Each jaw of a small gripper is kept parallel by a crank and, beside it, a pair of links, one above the base plate and one below. This part is the link. A gripper has four, left and right, so 40,000 are needed a year, and one part for all four places would save tooling.

Measured from the root pivot:

- the jaw pivot is 26.86 mm away;
- both pivots are 4.94 mm pins, with 3.7 mm between the seat and the head of the screw that keeps the link on; seats are 7.4 mm across, heads 6.5 mm;
- the link swings 75.3°, starting 21.4° inboard of straight ahead with the jaws closed, and must stay free when the screws are tight;
- all castings are painted black, which takes 0.06 mm from the end play; the pins are masked;
- above the plate, a gear of 15.6 mm radius turns in the same plane, its axis 22.6 mm inboard of the root;
- below the plate, two 6 mm servo posts pass through the link's plane, 8.6 mm inboard of the right-hand root and 5 mm in front of and behind it;
- push or pull along the line of the pivots: 206 N if one link of a pair takes everything.

One shape can serve left, right, above and below if its two faces are alike. I make the link symmetrical about its mid-plane and part the die there, so turning it over gives the other hand. At 40,000 a year, zinc die casting is the natural process; both bores are then reamed to 5.0 mm and masked from paint, which would eat into their 0.06 mm of play on the pins.

Thickness is 3.5 mm, which leaves 0.2 mm of end play, or 0.14 mm after paint. The eyes are 8.8 mm across, with 1.9 mm of wall round the bore, and stay 2.6 mm clear of the gear at the root.

The bar is 6.7 mm wide. A straight one would run 0.2 mm into the front servo post with the jaws closed, so I bend it outboard by 45°, which keeps the link more than 2 mm clear of both posts. Its elbow then lies 5.4 mm off the line of the pivots. With 206 N that means 206 x 5.4 = 1,110 N mm, about 42 MPa in bending and 51 MPa with the direct load, well under zinc's yield of about 220. A spare 3.7 mm hole sits 6.3 mm from the jaw pivot, where the stress is lower.

The part in CadQuery (millimetres):

```python
"""Link. One casting serves all four places: it is the same on both sides of z = 0."""

import cadquery as cq
from math import atan2, cos, degrees, hypot, radians, sin, tan

DRAFT = 1.0  # degrees
LEAD_IN = 0.3  # chamfer of bores and pivots
ELBOW = 12.0  # first leg of cranks and links
ELBOW_ANGLE = 45
FOREARM = 17.0  # second leg
ARM = 3.5
ARM_WIDTH = 6.7
ARM_EDGE = 0.3
ARM_CORNER = 0.4
LINK_EYE_D = 8.8
LINK_EYE_EDGE = 0.6
LAND = 3.5  # a square land, as wide as the bar, shows its corners at each eye of a link
LAND_STEP = 0.3  # below each face of the link
SPARE_D = 3.7
SPARE_BACK = 6.3  # from the jaw pin
BORE_D = 5.0  # reamed H7
PIN = (-FOREARM * sin(radians(ELBOW_ANGLE)), ELBOW + FOREARM * cos(radians(ELBOW_ANGLE)))
CRANK = hypot(*PIN)
BOW = degrees(atan2(-PIN[0], PIN[1]))  # between the first leg and the line of the pivots
LINK_BORES = [(0, 0), (0, CRANK)]


def two_sided(half, edge):
    """A slab that is parted in its middle, with both rims rounded."""
    return half.faces(">Z").edges().fillet(edge).mirror("XY", union=True)


def bore(d, bottom, top, mouth):
    """A through hole with a chamfer at both mouths."""
    step = (mouth - d) / 2
    return (
        cq.Workplane("XZ")
        .polyline([(0, bottom), (mouth / 2, bottom), (d / 2, bottom + step), (d / 2, top - step), (mouth / 2, top), (0, top)])
        .close()
        .revolve(360, (0, 0), (0, 1))
    )


def bent_bar():
    """The two legs that cranks and links share, from the root to the jaw pin."""
    half = ARM_WIDTH / 2
    mitre = half * tan(radians(ELBOW_ANGLE / 2))
    turn = radians(ELBOW_ANGLE)
    end = [(PIN[0] + side * half * cos(turn), PIN[1] + side * half * sin(turn)) for side in (1, -1)]
    points = [(half, 0), (half, ELBOW + mitre), *end, (-half, ELBOW - mitre), (-half, 0), (half, 0)]
    return cq.Sketch().polygon(points)


# Bar with its spare hole
along = FOREARM - SPARE_BACK
spare_at = (-along * sin(radians(ELBOW_ANGLE)), ELBOW + along * cos(radians(ELBOW_ANGLE)), 0)
spare = cq.Workplane("XY", origin=spare_at).circle(SPARE_D / 2).extrude(ARM / 2, taper=-DRAFT)
bar = (
    cq.Workplane("XY")
    .placeSketch(bent_bar().vertices().fillet(ARM_CORNER).reset())
    .extrude(ARM / 2, taper=DRAFT)
    .cut(spare)
)
link = two_sided(bar, ARM_EDGE).rotate((0, 0, 0), (0, 0, 1), -BOW)

# Eyes with softer rims, and the corners of their lands a step lower
ring = cq.Workplane("XY").circle(LINK_EYE_D / 2).extrude(ARM / 2, taper=DRAFT)
square = (
    cq.Workplane("XY", origin=(0, LAND - LAND / 4, 0))
    .placeSketch(cq.Sketch().rect(ARM_WIDTH, LAND / 2).vertices().fillet(ARM_CORNER).reset())
    .extrude(ARM / 2 - LAND_STEP, taper=DRAFT)
)
eye, land = two_sided(ring, LINK_EYE_EDGE), two_sided(square, ARM_EDGE)
for place, way in zip(LINK_BORES, (180, 0)):
    link = link.union(eye.translate((*place, 0)))
    link = link.union(land.rotate((0, 0, 0), (0, 0, 1), ELBOW_ANGLE - BOW + way).translate((*place, 0)))

hole = bore(BORE_D, -ARM / 2, ARM / 2, BORE_D + 2 * LEAD_IN)
for place in LINK_BORES:
    link = link.cut(hole.translate((*place, 0)))

result = link
```
